- Ties eight tine posts to the two swinging arms of a gripper's jaw.
- Positions along the bar, from its middle: posts 20 mm wide at ±45, ±135, ±225 and ±315, each with one M6 screw; arms 20 mm wide at ±181, each with one M8 screw.
- Posts and arms lie on opposite sides, with 20 mm between their faces. Both kinds of screw run straight across that gap.
- In a hard stop each post pushes with 250 N along its screw.
- A second bar runs parallel, 80 mm away.
- The jaw swings with every bag, so light weight helps.
- 600 a year.

The gap sets the bar's thickness at 20 mm, so plain 20 mm square bar in aluminium 6061-T6 does the job. It is sawn to 660 mm, 15 mm past the outer screws.

The arms stand well placed. The posts outside them nearly balance those between, so the middle hardly bends. The worst section is at an arm, with 250 × (44 + 134) = 44.5 N m from the two outer posts. The M8 hole leaves 12 mm of width there, and the stress is 44,500 / 800 = 56 MPa, well within the alloy.

All ten holes go right through and are tapped in the bar. Screws then enter from the posts' side and from the arms' side without loose nuts, and 20 mm of thread is plenty for aluminium.

CAD program (CadQuery, mm):

```python
"""Tine bar."""

import cadquery as cq

ARM_X = 171
SWING_THICK = 20
TINE_BAR = 20
TINE_BAR_LONG = 660
TINES = 8
TINE_PITCH = 90
TINE_X = [TINE_PITCH * (k - (TINES - 1) / 2) for k in range(TINES)]
BAR_SCREWS = [(side * (ARM_X + SWING_THICK / 2), 0) for side in (1, -1)]

bar = (
    cq.Workplane("XY")
    .box(TINE_BAR_LONG, TINE_BAR, TINE_BAR)
    .faces(">Z")
    .workplane(origin=(0, 0, TINE_BAR / 2))
    .pushPoints([(x, 0) for x in TINE_X])
    .hole(6)
    .faces(">Z")
    .workplane(origin=(0, 0, TINE_BAR / 2))
    .pushPoints(BAR_SCREWS)
    .hole(8)
)

result = bar
```
